Behind each field of air louvres in an outdoor cabinet, a holder keeps a 12 mm foam filter against the panel and carries a standard fan, 80 mm square and 25 deep, with M4 screws on a 71.5 mm square and a 76.4 mm bore. From the centre of the field, which is 70 mm wide and 74 high, the panel has M4 studs at 63 to each side and 30 above and below, each with a flange 1 mm high. The fan with its guard weighs 90 g, a slammed door shakes it, the air is damp, and 600 holders are needed a year.

Air must go through the filter, not round it, so the holder is a shallow box, 100 x 100 mm and 12 deep inside, larger than the louvre field all round. It is laser cut from 1.5 mm DX51D and folded on four sides. The zinc serves inside the cabinet without paint.

Two sides end in feet that stand on the studs' flanges, with 5 mm holes. The two plain sides stop 0.5 mm from the panel, so little air slips past and they never hold the feet off their seats.

The face has the fan's own 76.4 mm bore, so it throttles nothing. Four 5.4 mm holes take clinch nuts on the filter's side. The fan then comes off from the free side by its screws, while tray and filter stay in place.

CAD program (OpenSCAD, mm):

```openscad
// Fan tray. Holds a filter against the inlet louvres of a cabinet's panel, and carries a fan.

$fn = 192;

SKIN = 1.5;
CLINCH = [5.4, 7.9, 2];  // M4 clinch nut: shank, body, height
STUD_HOLE = 5;           // brackets stand on the flanges of M4 weld studs
STUD_SEAT = 1;
STUD_EDGE = 13;          // from a bracket's wall to its studs
FOOT = 24;               // and to the end of its foot
FAN_PITCH = 71.5;
FAN_BORE = 76.4;
TRAY = 100;
TRAY_DEEP = 12;
TRAY_STUD_Z = 30;
eps = 0.01;

function both(half, middle = 0) = [middle - half, middle + half];

function grid(us, vs) = [for (u = us, v = vs) [u, v]];

function unit(v) = v / norm(v);

function left(v) = [-v.y, v.x];

// Arc of radius r in a square corner p, entered along a and left along b.
function bend(p, a, b, r) =
    let (steps = $fn / 8)
    [for (i = [0:steps])
        let (t = 90 * i / steps)
        p + r * (b - a + a * sin(t) - b * cos(t))];

// Path with its corners bent; side is 1 if the metal lies left of it, -1 if right.
function bent(path, t, side) =
    let (n = len(path) - 1)
    [
        path[0],
        for (i = [1:n - 1])
            let (a = unit(path[i] - path[i - 1]), b = unit(path[i + 1] - path[i]))
            each bend(path[i], a, b, side * cross(a, b) > 0 ? 2 * t : t),
        path[n]
    ];

// Bores along +y, from the near face of the skin.
module bore(d, length, points) {
    for (p = points)
        translate(p)
            rotate([-90, 0, 0])
                translate([0, 0, -eps])
                    cylinder(d = d, h = length + 2 * eps);
}

// Section of a bent strip: the metal lies left of path; the bends' inside radii are t.
module strip(path, t) {
    n = len(path) - 1;
    lefts = [for (i = [0:n - 1]) left(unit(path[i + 1] - path[i]))];
    far = [
        path[0] + lefts[0] * t,
        for (i = [1:n - 1]) path[i] + (lefts[i - 1] + lefts[i]) * t,
        path[n] + lefts[n - 1] * t
    ];
    back = bent(far, t, -1);
    polygon(concat(
        bent(path, t, 1),
        [for (i = [len(back) - 1:-1:0]) back[i]]
    ));
}

// Section of a bracket that stands on two feet, w wide and so deep inside.
module hat(w, deep, foot, seat = STUD_SEAT) {
    strip([
        [-w / 2 - foot, seat], [-w / 2, seat], [-w / 2, deep],
        [w / 2, deep], [w / 2, seat], [w / 2 + foot, seat]
    ], SKIN);
}

FAN_SCREWS = grid(both(FAN_PITCH / 2), both(FAN_PITCH / 2));
TRAY_STUDS = grid(both(TRAY / 2 + STUD_EDGE), both(TRAY_STUD_Z));

top = TRAY_DEEP + SKIN;
end = TRAY / 2 + SKIN;

difference() {
    union() {
        linear_extrude(height = TRAY - 2 * SKIN, center = true)
            hat(TRAY, TRAY_DEEP, FOOT);
        rotate([90, 0, 90])
            linear_extrude(height = TRAY - 2 * SKIN, center = true)
                strip([[0.5, -end], [top, -end], [top, end], [0.5, end]], SKIN);
    }
    bore(FAN_BORE, SKIN, [[0, TRAY_DEEP, 0]]);
    bore(CLINCH[0], SKIN, [for (p = FAN_SCREWS) [p.x, TRAY_DEEP, p.y]]);
    bore(STUD_HOLE, SKIN, [for (p = TRAY_STUDS) [p.x, STUD_SEAT, p.y]]);
}
```
